- Stiff core of a vacuum robot's main brush roller; soft vanes are moulded round it afterwards.
- Datum: the bearing end, at 0.
- At 0 a plug with the bearing's journal is pressed in. It is 16.36 to 16.46 mm across and 6 mm deep.
- The drive comes from the other end: a crowned hexagon, 12 mm across flats, from 139.9 to 147.9 mm, with a screw head in front of it down to 138.1 mm.
- The owner lifts the roller out by tilting it about 8.5° on that hexagon.
- The finished vanes are 36 mm across and need 8 mm of height, with their root layer, to stay supple.
- 0.06 N m, peak 0.17, at 1,200 rpm. Dust and hair.
- 150,000 a year.

The vanes fix the outside: 36 mm less twice 8 mm leaves a 20 mm core. ABS is stiff and cheap, and a suitable thermoplastic elastomer bonds to it when moulded on.

The core is 148.2 mm long and hollow, formed by a pin from each end. The long bore starts at 16.4 mm, which gives the plug about 0.05 mm of press, and tapers by 0.5° a side so that its pin draws. The wall grows from 1.8 mm at the mouth to about 3 mm deep inside.

The drive end has a hexagonal socket, 12.45 mm across flats and 12 mm deep. The play lets the roller tilt on the crowned hexagon, and the depth leaves nearly 2 mm beyond the screw head. The two pins stop 2.4 mm apart. That web closes the tube, so dust can't pass through and the drive end is stiffened.

CAD program (FreeCAD, mm):

```python
"""Brush core, along x. Its bearing end, the brief's 0, lies at x = -78.8, and its drive end at x = 69.4."""

import math
import FreeCAD as App
import Part
from FreeCAD import Vector

BRUSH_X = (-78.8, 74.4)
CORE_D = 20
CORE_END = 69.4
HEXAGON = 12


def polar(r, angle, centre=(0, 0)):
    return centre[0] + r * math.cos(math.radians(angle)), centre[1] + r * math.sin(math.radians(angle))


def hexagon(across, x, r=1):
    """A hexagon across the x axis, with its corners rounded to r and two of them on the z axis."""
    arcs = []
    for a in range(30, 390, 60):
        centre = polar((across - 2 * r) / math.sqrt(3), a)
        arcs.append([Vector(x, *polar(r, a + turn, centre)) for turn in (-30, 0, 30)])
    edges = []
    for arc, following in zip(arcs, arcs[1:] + arcs[:1]):
        edges.append(Part.Arc(*arc).toShape())
        edges.append(Part.LineSegment(arc[2], following[0]).toShape())
    return Part.Wire(edges)


def core_rooms():
    """The two ends of the brush core's bore, about its axis x: they meet in a web behind the hexagonal socket."""
    radius = (CORE_D - 3.6) / 2
    length = CORE_END - 14.4 - BRUSH_X[0]
    long = Part.makeCone(radius, radius - length * math.tan(math.radians(0.5)), length,
                         Vector(BRUSH_X[0], 0, 0), Vector(1, 0, 0))
    long = long.makeFillet(4, [e for e in long.Edges
                               if isinstance(e.Curve, Part.Circle) and e.CenterOfMass.x > 0])
    inset = 12 * math.tan(math.radians(1))
    socket = Part.makeLoft([hexagon(HEXAGON + 0.45, CORE_END),
                            hexagon(HEXAGON + 0.45 - 2 * inset, CORE_END - 12, 1 - inset)], True, True)
    return long, socket


core = Part.makeCylinder(CORE_D / 2, CORE_END - BRUSH_X[0], Vector(BRUSH_X[0], 0, 0), Vector(1, 0, 0))
for room in core_rooms():
    core = core.cut(room)

result = core
Part.show(result)
```
